- Keeps an exoskeleton's ankle pin, and the foot that is fixed to it, from sliding out of the ankle link, while the ankle swings up to 15° each way.
- Datum: outer face of the acetal lid on the ankle link, on the pin's axis.
- Pin: turns with the foot; 20 mm across; its end stands 0.15 mm above the lid and has an M5 thread 11 mm deep.
- Lid: stands still; 21 mm hole round the pin; screw heads begin 34 mm from the axis.
- Side pull: 84 N, when the leg leans 4° inward with 1,207 N on one foot.
- Trouser legs brush past the outside.
- Must come off with a common key to free the foot.
- Yearly need: 80.

The cap turns with the pin and rubs on the lid, so it is both a retainer and a thrust washer. A 30 mm disc overlaps the lid's 21 mm hole by 4.5 mm all round. That is 360 mm² of face, and 84 N gives only 0.23 MPa.

- It is turned from 7075 bar and anodised, which gives the acetal a hard face to run on.
- The back is flat and seats on the pin's end. The 0.15 mm by which the pin stands out becomes the running play, however tight the screw is.
- One countersunk M5 screw holds it. At 4 mm thick, the disc keeps about 1.1 mm of metal under the cone.
- From 22 mm across, the face slopes down to a 2.5 mm rim, so trousers slide over it.

The part in build123d (millimetres):

```python
"""Ankle cap. z = 0 is its back, which seats on the pin's end, 0.15 mm outside the lid's outer face; z points outward."""

import math
from build123d import *

BUSH_FLANGE = 30
ANKLE_CAP_T = 4
CLEAR = {2: 2.4, 2.5: 2.9, 3: 3.4, 4: 4.5, 5: 5.5, 6: 6.6, 8: 9}
SINK = 2.24  # ISO 10642 head over thread
CUT = Mode.SUBTRACT
ADD = Mode.ADD


def turned(profile, at=((0, 0),), mode=ADD, plane=Plane.XY):
    """Revolves (diameter, z) corners about each point."""
    body = Solid.revolve(Face(Wire.make_polygon([(d / 2, 0, z) for d, z in profile])), 360, Axis.Z)
    add([body.moved(plane.location * Pos(x, y)) for x, y in at], mode=mode)


def sunk(m, top, depth, at=((0, 0),), plane=Plane.XY, low=0):
    """A clearance hole with the countersink of ISO 10642; the head lies low under the face."""
    across = SINK * m + 2 * low
    turned([(0, top), (across, top), (CLEAR[m], top - math.copysign((across - CLEAR[m]) / 2, depth)), (CLEAR[m], top - depth), (0, top - depth)], at, CUT, plane)


ANKLE_CAP_RIM = [(BUSH_FLANGE - 8, ANKLE_CAP_T), (BUSH_FLANGE, ANKLE_CAP_T - 1.5), (BUSH_FLANGE, 0)]

with BuildPart() as cap:
    turned([(0, ANKLE_CAP_T), *ANKLE_CAP_RIM, (0, 0)])
    sunk(5, ANKLE_CAP_T, ANKLE_CAP_T)

result = cap.part
```
